The base of a 27 kg benchtop welding arm carries the turning arm and houses the motor that turns it. Sizes in mm from the turning axis and the table.

- Table: four M10 bolts on a 170 square; 6 mm pins at (72, 92) and (−72, −92).
- On top, at height 222: a ring of 160 outside, with a 111.9 spigot 4 long, eight M5 threads on a 132 circle and a 5 mm pin at (66, 0).
- Inside: a 60 square motor at x = −95, heights 47 to 173. Its carriage is 104 wide and reaches x = −176. Both must come out backwards with the arm in place.
- Behind, at x = −214: a plate with the connectors.
- Below, at height 8: a 2 mm plate on seven M4 screws.
- On both sides, at height 207: flat pads 161 apart over their faces, each with two M8 threads 75 apart and a 6 mm pin hole between them. The left one (+y) takes the gauge that sets the turning axis to zero.
- On the walls inside: an M4 screw for the cable clip and one for the earth wires.
- Lifting: an M10 eyebolt with 17 of thread.
- Load at the ring: 600 N m of tilt when the arm hits a stop.
- 300 a year; tooling at most 6,000 dollars.

The base has to be a stiff post and a motor housing at once. As one hollow piece at 300 a year, with 6,000 dollars for tooling, it is sand cast in A356 and then milled.

A 160 mm column continues the ring's outline, and a box 144 mm wide runs back from it. Walls are 6 mm. The casting is open below and behind, which holds its single core. The rear window, 118 × 174 mm, passes the 104 mm carriage with its motor.

The ring sits on a deck 12 mm thick, bored to 112 mm for the spigot. Its screws come from below, where the deck is faced. At 600 N m the most loaded one takes 4 × 600 / (8 × 0.132) = 2.3 kN.

A cross-shaped relief, 3 mm deep, leaves the foot standing on its four corners, next to the bolts, so a high spot in the middle of the table does not rock it. A boss under the box's roof gives the eyebolt its full thread. The eyebolt must not carry the arm alone: with the upper arm upright, more than half of the 27 kg lies at the shoulder, at height 335, or higher. The centre of mass is then above the eyebolt's seat at 213, and the arm would turn over. So a sling round the upper arm, just under the elbow, carries the weight, and the eyebolt only steadies the base. Whoever lifts the arm sees only the eyebolt, so a label on the roof behind it shows the sling and forbids lifting by the eyebolt alone.

The model, in build123d:

```python
"""Base."""

import functools
import math
from typing import NamedTuple
from build123d import *

DRAFT = 1  # flat faces of the castings fall by so many degrees from the parting
CORE_R = 3
LEAD_IN = 0.5
DOWEL_UNDER = 0.02
FOOT_W, FOOT_H, FOOT_R, FOOT_PITCH, FOOT_HOLE = 200, 17, 15, 170, 11  # for M10 bolts
FOOT_SEAT_Z, FOOT_SEAT_EDGE, FOOT_SEAT_R, RELIEF_W, RELIEF_H = 15, 75, 7, 130, 3
FOOT_DOWEL, FOOT_DOWEL_AT = (6, 8), [(72, 92), (-72, -92)]  # H7, for a round and a diamond pin in the table
COLUMN_D, COLUMN_H, COLUMN_FILLET = 160, 222, 6
BOX_X, BOX_W, BOX_Z0, BOX_Z1, BOX_EDGE, ROOF_BLEND = -214, 144, 8, 213, 3, 6
WAIST_FROM, WAIST_TO, WAIST_R, WAIST_BEND_R = -112, (-45, 60), 45, 120
PAD_L, PAD_H, PAD_R, PAD_Y, PAD_Z, PAD_PITCH, PAD_TAB, PAD_BLEND = 90, 18, 2.5, 80.5, 207, 75, 44, 2
PAD_ROOT, PAD_BACKING = 17, 14.5
EYE_AT, EYE_MOUTH = (-100, -36), (12, 2)  # for a DIN 580 M10 eyebolt, whose ring turns clear of the column; it only steadies the base, and a sling carries the arm
EYE_BOSS_D, EYE_BOSS_Z = 22, 186
EARTH_BOSS_AT, EARTH_BOSS_D, EARTH_BOSS_Z = (-160, -57), 14, (16, 30)
CLIP_BOSS_AT, CLIP_BOSS_D, CLIP_BOSS_X = (54, 57), 12, (-150, -138)  # on the left wall, for the harness
BASE_WALL, CEILING_Z, DECK_Z, DECK_BORE, DECK_FACE_D, RING_PCD = 6, 208, 210, 112, 143, 132
REAR_FRAME_T = 9
REAR_WINDOW = (-59, 59, 22, 196)
REAR_EDGE, REAR_ROWS, REAR_MIDDLE, REAR_BOSS_D, REAR_BOSS_L = 9, (30, 109, 188), (17, 201), 9, 12
BOTTOM_EDGE, BOTTOM_ROWS, BOTTOM_BOSS_D, BOTTOM_BOSS_H = 8, (-125, -192), 14, 14
RING_DOWEL, RING_DOWEL_AT = (5, 12), (RING_PCD / 2, 0)
SCREW_BOSS_D = 9.5
ADD, CUT, KEEP = Mode.ADD, Mode.SUBTRACT, Mode.INTERSECT
WAY = {"x": Vector(1, 0, 0), "y": Vector(0, 1, 0), "z": Vector(0, 0, 1)}
PITCH = {2.5: 0.45, 3: 0.5, 4: 0.7, 5: 0.8, 6: 1, 8: 1.25, 10: 1.5}
TAP_DRILL = {2.5: 2.05, 3: 2.5, 4: 3.3, 5: 4.2, 6: 5, 8: 6.8, 10: 8.5}
CLEAR = {2.5: 2.9, 3: 3.4, 4: 4.5, 5: 5.5, 6: 6.6}
DRILL_POINT = 140


def plane(axis, level):
    """Sketches across x are drawn in (y, z), across y in (x, z), across z in (x, y)."""
    return {"x": Plane.YZ.offset(level), "y": Plane.XZ.offset(-level), "z": Plane.XY.offset(level)}[axis]


def point(axis, level, at):
    return Vector({"x": (level, *at), "y": (at[0], level, at[1]), "z": (*at, level)}[axis])


def facing(axis, level, way, at=(0, 0), turn=0):
    """A place whose own z points along way * axis, and whose own x is turned from the sketch's first direction."""
    return Location(Plane(point(axis, level, at), x_dir=point(axis, 0, polar(1, turn)), z_dir=WAY[axis] * way))


def polar(r, angle, about=(0, 0)):
    return about[0] + r * math.cos(math.radians(angle)), about[1] + r * math.sin(math.radians(angle))


def circle_of(pcd, count, about=(0, 0), start=None):
    """A bolt circle; unless told otherwise, its holes straddle the first axis."""
    return [polar(pcd / 2, (180 / count if start is None else start) + 360 * k / count, about) for k in range(count)]


def rise(length, angle=DRAFT):
    return length * math.tan(math.radians(angle))


def discs(d, at=((0, 0),)):
    with BuildSketch() as s:
        with Locations(*at):
            Circle(d / 2)
    return s.sketch


def oblong(u0, u1, v0, v1, r=0):
    with BuildSketch() as s:
        with Locations(((u0 + u1) / 2, (v0 + v1) / 2)):
            RectangleRounded(abs(u1 - u0), abs(v1 - v0), r) if r else Rectangle(abs(u1 - u0), abs(v1 - v0))
    return s.sketch


def figure(corners, r=0):
    """A polygon with corners of radius r; a third number gives one corner its own."""
    turning = sum(p[0] * q[1] - q[0] * p[1] for p, q in zip(corners, [*corners[1:], corners[0]]))
    with BuildSketch() as s:
        Polygon(*[c[:2] for c in (corners if turning > 0 else corners[::-1])], align=None)
        for c in corners:
            if radius := c[2] if len(c) > 2 else r:
                fillet(s.vertices().sort_by_distance((*c[:2], 0))[0], radius)
    return s.sketch


def mirrored(half, across=1):
    """Completes a symmetric list of corners; across is the coordinate that changes sign."""
    return [*half, *(tuple(-v if i == across else v for i, v in enumerate(c)) for c in half[::-1] if c[across])]


def prism(sketch, axis, a, b, mode=ADD, taper=0):
    """Extrudes a sketch along an axis from level a to level b."""
    way = WAY[axis] * (1 if b > a else -1)
    faces = [f if f.normal_at().dot(way) > 0 else -f for f in (plane(axis, a) * sketch).faces()]
    return extrude(faces, abs(b - a), dir=way, taper=taper, mode=mode)


def rod(axis, d, a, b, at=((0, 0),), mode=ADD, taper=0):
    prism(discs(d, at), axis, a, b, mode, taper)


def turned(profile, mode=ADD):
    """Revolves corners (radius, z) about z."""
    revolve((Plane.XZ * figure(profile)).faces(), Axis.Z, mode=mode)


def edges_where(builder, test):
    """The edges all of whose points pass the test."""
    return [e for e in builder.edges() if all(test(e @ t) for t in (0, 0.3, 0.5, 0.8, 1))]


def near(a, b, within=0.01):
    return abs(a - b) < within


class Holes(NamedTuple):
    """Holes that enter the face at level along way * axis. kind: drill, tap or ream; sunk: a counterbore's diameter and depth."""
    axis: str
    level: float
    way: int
    at: list
    kind: str
    d: float
    depth: float
    through: bool = False
    sunk: tuple = ()

    @property
    def drill_d(self):
        return {"drill": self.d, "tap": TAP_DRILL.get(self.d), "ream": round(self.d - 0.2, 1)}[self.kind]

    @property
    def drill_depth(self):
        """To the end of the drill's full diameter."""
        return self.depth + (0 if self.through or self.kind == "drill" else 2 * PITCH[self.d] if self.kind == "tap" else 1)

    @property
    def tip(self):
        return rise(self.drill_d / 2, 90 - DRILL_POINT / 2)

    def threads(self):
        return [{"male": False, "d": self.d, "pitch": PITCH[self.d], "from": list(point(self.axis, self.level, a)),
                 "to": list(point(self.axis, self.level + self.way * self.depth, a))} for a in self.at]


class Seat(NamedTuple):
    """A machined round recess or bore. cast: the diameter that is open beforehand; fit: bored to H7."""
    axis: str
    level: float
    way: int
    d: float
    depth: float
    cast: float = 0
    fit: bool = False
    through: bool = False
    at: tuple = (0, 0)
    over: float = 0  # metal that stands above the level


def drill(*patterns):
    for h in patterns:
        r, pilot = h.d / 2, h.drill_d / 2
        mouth = [(h.sunk[0] / 2, -0.5), (h.sunk[0] / 2, h.sunk[1]), (r, h.sunk[1])] if h.sunk else [(r, -0.5)]
        blind = [(r, h.depth), (pilot, h.depth), (pilot, h.drill_depth), (0, h.drill_depth + h.tip)]
        end = [(r, h.depth + 0.5), (0, h.depth + 0.5)] if h.through else blind
        with BuildPart() as hole:
            turned(list(dict.fromkeys([(0, -0.5), *mouth, *end])))
        add([facing(h.axis, h.level, h.way, a) * hole.part for a in h.at], mode=CUT)


def bore(*seats):
    for s in seats:
        r, lead, end = s.d / 2, LEAD_IN * s.fit, s.depth + 0.5 * s.through
        mouth = [(0, -s.over), (r + lead, -s.over), (r + lead, 0), (r, lead)]
        with BuildPart() as room:
            turned(list(dict.fromkeys([*mouth, (r, end), (0, end)])))
        add(facing(s.axis, s.level, s.way, s.at) * room.part, mode=CUT)


def base_plan(inset=0, rear=BOX_X, sunk=0):
    """Column and rear box from above, with the waist between them; sunk lets the waist run into the column."""
    r = COLUMN_D / 2 - inset - sunk
    with BuildSketch() as s:
        add(figure(mirrored([(rear, BOX_W / 2 - inset), (WAIST_FROM, BOX_W / 2 - inset, WAIST_BEND_R - inset),
                             (WAIST_TO[0], WAIST_TO[1] - inset)])))
        Circle(r)
        fillet([v for v in s.vertices() if near(math.hypot(v.X, v.Y), r) and v.X < 0], WAIST_R + inset)
    return s.sketch


def roof(level, half, bottom):
    """A section in (y, z) whose top falls from the parting with the draft."""
    return figure(mirrored([(0, level + rise(half) / 2), (half, level - rise(half) / 2), (half, bottom)], 0))


FOOT_AT = [(x * FOOT_PITCH / 2, y * FOOT_PITCH / 2) for x in (-1, 1) for y in (-1, 1)]
BOTTOM_AT = [polar(COLUMN_D / 2 - BOTTOM_EDGE, a) for a in (-90, 0, 90)]
BOTTOM_AT += [(x, s * (BOX_W / 2 - BOTTOM_EDGE)) for x in BOTTOM_ROWS for s in (-1, 1)]
REAR_AT = [(s * (BOX_W / 2 - REAR_EDGE), z) for s in (-1, 1) for z in REAR_ROWS] + [(0, z) for z in REAR_MIDDLE]
BASE_SEATS = {"deck": Seat("z", COLUMN_H, -1, DECK_BORE, COLUMN_H - CEILING_Z, DECK_BORE - 4, True, True),
              "under deck": Seat("z", CEILING_Z, 1, DECK_FACE_D, DECK_Z - CEILING_Z)}
BASE_HOLES = {
    "foot": Holes("z", RELIEF_H - 3, 1, FOOT_AT, "drill", FOOT_HOLE, FOOT_H + 1, True),
    "foot dowels": Holes("z", 0, 1, FOOT_DOWEL_AT, "ream", *FOOT_DOWEL),
    "clip": Holes("x", CLIP_BOSS_X[0], 1, [CLIP_BOSS_AT], "tap", 4, 7.5),
    "bottom plate": Holes("z", BOX_Z0, 1, BOTTOM_AT, "tap", 4, 8),
    "ring": Holes("z", COLUMN_H, -1, circle_of(RING_PCD, 8), "drill", CLEAR[5], COLUMN_H - DECK_Z, True),
    "ring dowel": Holes("z", COLUMN_H, -1, [RING_DOWEL_AT], "ream", RING_DOWEL[0] - DOWEL_UNDER, RING_DOWEL[1] / 2),
    "earth": Holes("z", EARTH_BOSS_Z[0], 1, [EARTH_BOSS_AT], "tap", 4, 9.5),  # its face is left bare of paint
    "eyebolt": Holes("z", BOX_Z1 + 0.5, -1, [EYE_AT], "tap", 10, 20, sunk=EYE_MOUTH),
    "rear plate": Holes("x", BOX_X, 1, REAR_AT, "tap", 4, 7),
    **{f"pad {side}": Holes("y", s * PAD_Y, -s, [(-PAD_PITCH / 2, PAD_Z), (PAD_PITCH / 2, PAD_Z)], "tap", 8, 9)
       for s, side in ((-1, "right"), (1, "left"))},
    **{f"pin {side}": Holes("y", s * PAD_Y, -s, [(0, PAD_Z)], "drill", 6, 5.5) for s, side in ((-1, "right"), (1, "left"))}}


def foot_seat(x, y):
    """The sunk corner under a foot bolt."""
    a, b, far = math.copysign(1, x), math.copysign(1, y), FOOT_W / 2 + 10
    return figure([(a * FOOT_SEAT_EDGE, b * FOOT_SEAT_EDGE, FOOT_SEAT_R), (a * far, b * FOOT_SEAT_EDGE),
                   (a * far, b * far), (a * (FOOT_SEAT_EDGE - rise(far - FOOT_SEAT_EDGE)), b * far)])


@functools.cache
def base_skin():
    half = FOOT_W / 2
    with BuildPart() as box:
        prism(base_plan(sunk=0.3), "z", BOX_Z0, COLUMN_H)
        prism(roof(BOX_Z1, half, 0), "x", BOX_X - 1, half, KEEP)
        fillet(edges_where(box, lambda v: v.Z > BOX_Z1 - 2 and (abs(v.Y) > 1 or v.X > COLUMN_D / 2 - 1)), BOX_EDGE)
    with BuildPart() as blend:
        r, low = COLUMN_D / 2 - 0.1, BOX_Z1 - BOX_EDGE
        turned([(0, low), (r + 12, low), (r, BOX_Z1 + 0.5, ROOF_BLEND), (r, COLUMN_H - 1), (0, COLUMN_H - 1)])
        prism(base_plan(0.5, sunk=0.3), "z", low, COLUMN_H, KEEP, 30)
    with BuildPart() as column:
        rod("z", COLUMN_D, BOX_Z0, COLUMN_H)
        for s in (-1, 1):
            prism(oblong(-PAD_L / 2, PAD_L / 2, PAD_Z - PAD_H / 2, PAD_Z + PAD_H / 2, PAD_R),
                  "y", s * (PAD_Y - PAD_ROOT), s * (PAD_Y + PAD_BLEND), taper=DRAFT)
        fillet(edges_where(column, lambda v: near(math.hypot(v.X, v.Y), COLUMN_D / 2) and near(v.Z, PAD_Z, PAD_H / 2 + 1)), PAD_BLEND)
        prism(oblong(-half, half, -PAD_Y, PAD_Y), "z", 0, COLUMN_H + 1, KEEP)
    with BuildPart() as p:
        prism(roof(FOOT_H, half + 1, 0), "x", BOX_X + 20, half + 5)
        add(box.part)
        add(blend.part)
        add(column.part)
        root = edges_where(p, lambda v: near(v.Z, FOOT_H, 1) and max(abs(v.Y), v.X) < COLUMN_D / 2 + 0.1
                           and (abs(v.Y) > WAIST_TO[1] or v.X > 0))
        fillet(root, COLUMN_FILLET)
        with BuildPart(mode=Mode.PRIVATE) as waste:
            prism(oblong(BOX_X - 5, half + 10, -half - 5, half + 5), "z", -1, FOOT_H + COLUMN_FILLET + 3)
            prism(figure(mirrored([(half + rise(half) / 2, 0), (half - rise(half) / 2, half, FOOT_R),
                                   (rise(half) / 2 - half, half, FOOT_R), (-half - rise(half) / 2, 0)])), "z", -1, BOX_Z1, CUT)
            prism(base_plan(sunk=0.3), "z", BOX_Z0, BOX_Z1, CUT)
        add(waste.part, mode=CUT)
        with BuildPart(mode=Mode.PRIVATE) as corners:
            for x, y in FOOT_AT:
                prism(foot_seat(x, y), "z", FOOT_SEAT_Z - 1, FOOT_H + COLUMN_FILLET + 3)
            prism(roof(FOOT_SEAT_Z + rise(half) / 3, half + 20, 0), "x", -FOOT_W, FOOT_W, CUT)
        add(corners.part, mode=CUT)
        for s in (-1, 1):
            prism(oblong(-PAD_TAB / 2, PAD_TAB / 2, PAD_Z, COLUMN_H), "y", s * (PAD_Y - 5), s * PAD_Y)
    return p.part


@functools.cache
def base_room():
    """The hollow, with its openings carried out past the skin."""
    with BuildPart() as p:
        prism(base_plan(BASE_WALL, BOX_X + REAR_FRAME_T), "z", -10, CEILING_Z)
        corners = edges_where(p, lambda v: near(v.X, BOX_X + REAR_FRAME_T) and near(abs(v.Y), BOX_W / 2 - BASE_WALL))
        fillet(edges_where(p, lambda v: near(v.Z, CEILING_Z)) + corners, CORE_R)
        prism(oblong(BOX_X, BOX_X + REAR_FRAME_T + 3, -BOX_W, BOX_W), "z", -10, REAR_WINDOW[2], CUT)
        prism(oblong(*REAR_WINDOW, 10), "x", BOX_X - 10, BOX_X + REAR_FRAME_T + 5)
        rod("z", BASE_SEATS["deck"].cast, CEILING_Z, COLUMN_H + 10)
        rod("z", BOTTOM_BOSS_D, -10, BOX_Z0 + BOTTOM_BOSS_H, BOTTOM_AT, CUT)
        rod("x", REAR_BOSS_D, BOX_X, BOX_X + REAR_BOSS_L, [at for at in REAR_AT if at[1] > REAR_WINDOW[2]], CUT)
        rod("z", EYE_BOSS_D, EYE_BOSS_Z, CEILING_Z, [EYE_AT], CUT)
        prism(screw_boss(EARTH_BOSS_AT, -90, EARTH_BOSS_D), "z", EARTH_BOSS_Z[0] + 3, EARTH_BOSS_Z[1], CUT)
        rod("z", EARTH_BOSS_D, *EARTH_BOSS_Z, [EARTH_BOSS_AT], CUT)
        (y, z), r = CLIP_BOSS_AT, CLIP_BOSS_D / 2
        prism(oblong(y - r, BOX_W / 2 + r, z - r, z + r, r - 1), "x", *CLIP_BOSS_X, CUT)
        for s in (-1, 1):
            prism(oblong(-PAD_L / 2, PAD_L / 2, PAD_Z - 8, COLUMN_H), "y", s * (PAD_Y - PAD_BACKING), s * PAD_Y, CUT)
    return p.part


def bottom_recess():
    with BuildSketch() as s:
        add(base_plan(-1, BOX_X - 20))
        fillet(s.vertices().group_by(Axis.X)[0], 12)
    return s.sketch


def screw_boss(at, out, d=SCREW_BOSS_D):
    """A boss that is tied to the side wall."""
    with BuildSketch() as s:
        with Locations(polar(4, out, at)):
            SlotCenterToCenter(8, d, rotation=out)
    return s.sketch


with BuildPart() as p:
    add(base_skin())
    add(base_room(), mode=CUT)
    prism(oblong(-FOOT_W, FOOT_W, -RELIEF_W / 2, RELIEF_W / 2), "z", 0, RELIEF_H, CUT)
    prism(oblong(-RELIEF_W / 2, RELIEF_W / 2, -FOOT_W, FOOT_W), "z", 0, RELIEF_H, CUT)
    prism(bottom_recess(), "z", 0, BOX_Z0, CUT)
    bore(*BASE_SEATS.values())
    drill(*BASE_HOLES.values())

result = p.part
```
